This carries a rope hoist on a 40 mm shaft. Datum: shaft axis and the part's underside; x right, y forward, mm.

Below: a socket, welded on by its 50 mm tube. Its 85 mm flange is at the lower end, 55 mm down, and an M8 bolt crosses the tube along x, 26 mm down. On top:
- gear case, M8: x 50 and 84, y 68 and -16
- bearing stand, M8: x -48, y 43 and 9
- height sensor, M4: x -49 and -19, y 84
- rope switch, M4: x 6 and 22, y 86

Passing through: 4 mm rope (x -5 to 6, y 58), sensor wire (-36, 60), grommet for three leads, 15 mm seat (-12, -44), M16 gland (225, -44). Earth stud, M5: (165, -54).

A hood, inside x -78 to 363 and y -88 to 128, rests 45 mm up; M6 screws enter its ends at y 60 and -45, 30 mm up.

No finger may get through. Stall pull: 3 kN. 40 yearly.

One sheet can be floor, hood support and guard at once, so I laser-cut the tray from 6 mm S235, fold up its four sides and powder coat it.

It measures 439 x 196 mm, which leaves 1 mm to the hood at each end. The rim is 45 mm high, so the hood rests on it, and 6 mm is thick enough to tap for the M6 hood screws.

The stall pull is too much for the sheet alone. The sheet is held by the socket's 50 mm tube, and the rope pulls 58 mm from the shaft's axis, so 33 mm outside the tube. Over a strip as wide as the tube, 3,000 x 33 N mm bends the 6 mm sheet to about 330 MPa, and S235 yields at 235.

So the tray has two ribs of 8 mm S235 underneath, 40 mm deep and welded to tube and sheet before the powder coat: one from the tube to (65, 45), under the gear case, and one from (-15, 20) on the tube to (-55, 27), between the bearing stand's screws and 10 mm clear of the M8 bolt's nut.

The stand puts about half the pull on its rib, 34 mm from the tube: 1,500 x 34 N mm, or about 24 MPa. The gear case takes the other half, and the drum's torque of 3,000 x 32 N mm. Its rib runs aslant to that torque, so it is bent with about 101,000 N mm, or 47 MPa, and twisted with about 68,000 N mm, or 92 MPa in shear. Together that counts as about 166 MPa, under the 235 even without the sheet's help.

The rope's slot is 40 x 10 mm: long enough for the rope to wander along the drum, too narrow for a finger. The wire's hole is 8 mm.

The part in CadQuery (millimetres):

```python
"""Head tray. The origin is at the underside of its sheet, 130 mm in front of the shaft's axis, and y points back: y here is 130 less the brief's y."""

import math

import cadquery as cq

SIDES = (-1, 1)
CLEAR = {3: 3.4, 4: 4.5, 5: 5.5, 6: 6.6, 8: 9, 10: 11, 12: 14}
SHAFT_Y, SHAFT_TOP = 130, 1700
SOCKET_D = 50
ROPE_D = 4
ROPE_Y = 72
WIRE_AT = (-36, 70)
HOOD_LEFT = -80
HOOD_W = 445
SHEET = 2
HOOD_SCREW_YS, HOOD_SCREW_Z = (70, 175), 1730
HOOD_PLAY = 1
TRAY_FRONT, TRAY_BACK, TRAY_T, TRAY_R, TRAY_H = 12, 208, 6, 8, 45
HOIST_GLAND_AT, LEAD_HOLE_AT, LEAD_HOLE_D, ROPE_SLOT = (225, 174), (-12, 174), 11, (40, 10)  # no finger goes through the tray
TRAY_EARTH = (165, 184)
RIB_T, RIB_H = 8, 40  # a stalled winch would bend the bare sheet past its yield
RIBS = [((0, SHAFT_Y), (65, 85)), ((-5, 112), (-55, 103))]  # under gear case and bearing stand; each starts inside the socket's tube, and is cut to fit it
SENSOR_AT = (-34, 52)
SENSOR_SCREW_PITCH = 30
SLACK_AT, SLACK_SCREW_PITCH = (14, 42), 16  # slack-rope switch
DRUM_CORE = 60
WINCH_Y = ROPE_Y + (DRUM_CORE + ROPE_D) / 2
STAND_Z0 = -56
STAND_T = 16
STAND_BOLT_X = 17
CASE_BOLTS = [(s * 42, z) for s in SIDES for z in (50, 84)]


def folded(plane, centre, across, along, h, t, r, gap=0.3):
    """A sheet with two opposite sides folded up, clear of the other two at the corners."""
    a, bend = across / 2, r + t
    sheet = (
        cq.Workplane(plane, origin=centre)
        .moveTo(-a, h)
        .lineTo(-a, bend)
        .tangentArcPoint((-a + bend, 0), relative=False)
        .lineTo(a - bend, 0)
        .tangentArcPoint((a, bend), relative=False)
        .lineTo(a, h)
        .lineTo(a - t, h)
        .lineTo(a - t, bend)
        .tangentArcPoint((a - bend, t), relative=False)
        .lineTo(-a + bend, t)
        .tangentArcPoint((-a + t, bend), relative=False)
        .lineTo(-a + t, h)
        .close()
        .extrude(along / 2 - bend, both=True)
    )
    sides = (
        cq.Workplane(plane, origin=centre)
        .pushPoints([(s * (a - t / 2), (bend + h) / 2) for s in SIDES])
        .rect(t, h - bend)
        .extrude(along / 2 - t - gap, both=True)
    )
    return sheet.union(sides)


def pan(w, d, h, t, r, centre):
    """A sheet with four sides folded up, and a relief in each corner."""
    return folded("XZ", centre, w, d, h, t, r).union(folded("YZ", centre, d, w, h, t, r))


def pins(d, places):
    """Cutters for round holes through the sheet."""
    return cq.Workplane("XY").pushPoints(places).circle(d / 2).extrude(TRAY_T)


TRAY_X0, TRAY_X1 = HOOD_LEFT + SHEET + HOOD_PLAY, HOOD_LEFT + HOOD_W - SHEET - HOOD_PLAY
WINCH_BOLTS = [(z, WINCH_Y + x) for x, z in CASE_BOLTS] + [(STAND_Z0 + STAND_T / 2, WINCH_Y + s * STAND_BOLT_X) for s in SIDES]
SENSOR_SCREWS = [(SENSOR_AT[0] + s * SENSOR_SCREW_PITCH / 2, SENSOR_AT[1] - 6) for s in SIDES]
SLACK_SCREWS = [(SLACK_AT[0] + s * SLACK_SCREW_PITCH / 2, SLACK_AT[1] + 2) for s in SIDES]
TRAY_HOLES = [
    (CLEAR[8], WINCH_BOLTS),
    (8, [WIRE_AT]),
    (LEAD_HOLE_D + 4, [LEAD_HOLE_AT]),
    (16, [HOIST_GLAND_AT]),  # M16 x 1.5
    (5, [TRAY_EARTH]),  # reamed
    (CLEAR[4], SENSOR_SCREWS + SLACK_SCREWS),
]

tray = pan(
    TRAY_X1 - TRAY_X0, TRAY_BACK - TRAY_FRONT, TRAY_H, TRAY_T, TRAY_R,
    ((TRAY_X0 + TRAY_X1) / 2, (TRAY_FRONT + TRAY_BACK) / 2, 0),
)

socket = cq.Workplane("XY").center(0, SHAFT_Y).circle(SOCKET_D / 2).extrude(-RIB_H)
for start, end in RIBS:
    way = (end[0] - start[0], end[1] - start[1], 0)
    length = math.hypot(*way)
    rib = (
        cq.Workplane(cq.Plane(origin=(*start, 0), xDir=way, normal=(0, 0, 1)))
        .center(length / 2, 0)
        .rect(length, RIB_T)
        .extrude(-RIB_H)
    )
    tray = tray.union(rib.cut(socket))

tray = tray.cut(cq.Workplane("XY").center(0, ROPE_Y).slot2D(*ROPE_SLOT).extrude(TRAY_T))
for d, places in TRAY_HOLES:
    tray = tray.cut(pins(d, places))

# M6 for the hood's screws, in both end walls
hood_screws = (
    cq.Workplane("YZ", origin=(TRAY_X0, 0, 0))
    .pushPoints([(y, HOOD_SCREW_Z - SHAFT_TOP) for y in HOOD_SCREW_YS])
    .circle(6 / 2)
    .extrude(TRAY_X1 - TRAY_X0)
)
result = tray.cut(hood_screws)
```
